The electrical cabinet of a machine tool needs its front and end walls; floor and roof plates of 1,440 × 450 mm close it 1,830 mm apart, and two screwed panels with a 28 mm wide foam gasket close the back. Measured from the middle of the front wall at floor level, cables arrive through a 200 × 220 mm duct centred 427 mm to the right and 210 mm up. Two fans, 225 mm square with a 220 mm mouth, blow air in low down through the left end, behind filters 250 mm square. Chips and dust must stay out. The cabinet travels with the machine. We build four a year.

Front, both ends and the rear lips are one 3 mm sheet of S235 with four bends, so no upright corner needs a welded or sealed seam. It is laser-cut flat with its openings and then folded.

The lips turn in 40 mm at the back. They stiffen the free edges and give the 28 mm gasket a flat face. Four 6.6 mm holes in each pass the panel screws.

The cable opening is 180 × 140 mm with rounded corners, within the duct's outline, so that a lipped rubber entry can seal it. The fans' mouths are 170 and 430 mm above the floor. At that 260 mm pitch the 250 mm filters outside stay 10 mm apart. Each mouth has four 4.5 mm holes on a 170 mm square for the screws that clamp filter and fan together.

The model, in CadQuery:

```python
"""Cabinet shell."""

import cadquery as cq

CLEAR = {4: 4.5, 6: 6.6}  # ISO 273
BEND_R = 3
WINDOW_R = 30
TRACK_X = 1555
LEG_DUCT_Z = 770
CABINET_X, CABINET_Z = -1982, 560
CABINET_W, CABINET_DEPTH, CABINET_H = 1440, 450, 1830
CABINET_T = 3
CABINET_LIP = 40
DUCT_SIZE = (180, 140)
DOOR_SCREWS = (680, 560)
FAN_BORE = 220
FAN_SCREWS = 170
FAN_Z = 300
FAN_PITCH = 260

JAMB_PITCH = CABINET_W / 2 + DOOR_SCREWS[0]
CABINET_DUCT = (-TRACK_X - CABINET_X, LEG_DUCT_Z - CABINET_Z)

# Folded sheet, open at the front between the two lips
inside = (
    cq.Workplane("XY", origin=(0, CABINET_DEPTH / 2, 0))
    .rect(CABINET_W - 2 * CABINET_T, CABINET_DEPTH - 2 * CABINET_T)
    .extrude(CABINET_H)
    .edges("|Z")
    .fillet(BEND_R)
)
opening = (
    cq.Workplane("XY", origin=(0, CABINET_DEPTH, 0))
    .rect(CABINET_W - 2 * CABINET_LIP, 4 * CABINET_T)
    .extrude(CABINET_H)
)
shell = (
    cq.Workplane("XY", origin=(0, CABINET_DEPTH / 2, 0))
    .rect(CABINET_W, CABINET_DEPTH)
    .extrude(CABINET_H)
    .edges("|Z")
    .fillet(BEND_R + CABINET_T)
    .cut(inside)
    .cut(opening)
)

# Cable duct window in the back
duct = (
    cq.Workplane("XZ", origin=(CABINET_DUCT[0], 0, CABINET_DUCT[1]))
    .rect(*DUCT_SIZE)
    .extrude(-CABINET_T)
    .edges("|Y")
    .fillet(WINDOW_R)
)
shell = shell.cut(duct)

# Fan mouths and their screws in the side
for z in (FAN_Z - FAN_PITCH / 2, FAN_Z + FAN_PITCH / 2):
    fan = (
        cq.Workplane("YZ", origin=(-CABINET_W / 2, CABINET_DEPTH / 2, z))
        .circle(FAN_BORE / 2)
        .rarray(FAN_SCREWS, FAN_SCREWS, 2, 2)
        .circle(CLEAR[4] / 2)
        .extrude(CABINET_T)
    )
    shell = shell.cut(fan)

# Door jamb screws in the lips
jamb_screws = (
    cq.Workplane("XZ", origin=(0, CABINET_DEPTH, CABINET_H / 2))
    .rarray(JAMB_PITCH, DOOR_SCREWS[1], 2, 4)
    .circle(CLEAR[6] / 2)
    .extrude(CABINET_T)
)
shell = shell.cut(jamb_screws)

result = shell
```
